Design the longer of two jaws that grip a flapping wing's root; 80 a year. Both belong to a block, pressed from flat layers, that swings about an upright flexure. x is the distance from that axis, z the height from the block's middle.

The flexure's skin, to which this jaw is bonded, covers x = 0.45 to 1.0 and z = ±0.9. The other jaw lies parallel, 0.2 mm away, and ends at x = 2.15. A filler between them ends at x = 1.4, where the wing's root begins. The root is 0.185 mm thick. It spans z = 0.17 to 0.9 as far as x = 2.05, then its top slopes to 0.5 at x = 3.2. Below z = 0.17 the wing has an open hinge film, which glue must not reach.

Reversing the wing loads the grip with 0.8 N mm about the upright axis, at 400 Hz. The wing is fitted by hand under a microscope.

Cured laminate breaks at a fold, so the jaw is a flat ply that simply runs on from the block. It is laser-cut from carbon laminate, 0.2 mm thick with its adhesive.

The block end matches the skin, x = 0.45 to 1.0 and 1.8 mm high. From there a nose runs out to x = 2.45, so 1.05 mm of it grips the wing. That is 0.3 mm more than the other jaw, which gives a ledge: the root is laid on it and slid in.

The nose's lower edge is at z = 0.25, which keeps it 0.08 mm above the open hinge film. Its top slopes from 0.9 to 0.55 mm, taking mass off the moving tip.

The two jaws' middles are 0.4 mm apart, so the reversal pulls each with 0.8 / 0.4 = 2 N. At the wing's root the nose is 0.55 mm high: 2 / (0.55 × 0.2) = 18 MPa. The inside corner below the nose has a 0.08 mm radius.

The model, in FreeCAD:

```python
"""Pivot cheek, drawn lying flat: x runs from the flexure's axis, y is the height that the brief calls z, and z here is the thickness."""

import math

import FreeCAD as App
import Part
from FreeCAD import Vector

PLY = 0.2  # with its sheet adhesive
CORNER = 0.08  # the least inside radius that the laser leaves
HINGE_LENGTH = 1.8
GAP = 0.9
BLOCK = 0.55
BLOCK_FRONT = GAP / 2 + BLOCK
CHEEK_TIP, CHEEK_FOOT, CHEEK_NOSE = 2.45, 0.25, 0.55  # the cheeks are flat plies, since cured laminate breaks at a fold


def block_with_nose(tip):
    """The outline of the main block's three middle plies, which run on as the wing's mount."""
    top = HINGE_LENGTH / 2
    nose = top - (top - CHEEK_NOSE) * (tip - BLOCK_FRONT) / (CHEEK_TIP - BLOCK_FRONT)
    corner_start = Vector(BLOCK_FRONT, CHEEK_FOOT - CORNER, 0)
    corner_end = Vector(BLOCK_FRONT + CORNER, CHEEK_FOOT, 0)
    inset = CORNER * (1 - math.sqrt(0.5))
    corner_middle = Vector(BLOCK_FRONT + inset, CHEEK_FOOT - inset, 0)
    sides = Part.makePolygon([
        corner_end,
        Vector(tip, CHEEK_FOOT, 0),
        Vector(tip, nose, 0),
        Vector(BLOCK_FRONT, top, 0),
        Vector(GAP / 2, top, 0),
        Vector(GAP / 2, -top, 0),
        Vector(BLOCK_FRONT, -top, 0),
        corner_start,
    ])
    corner = Part.Arc(corner_start, corner_middle, corner_end).toShape()
    return Part.Face(Part.Wire(sides.Edges + [corner]))


tip = CHEEK_TIP

result = block_with_nose(tip).extrude(Vector(0, 0, PLY))
Part.show(result)
```
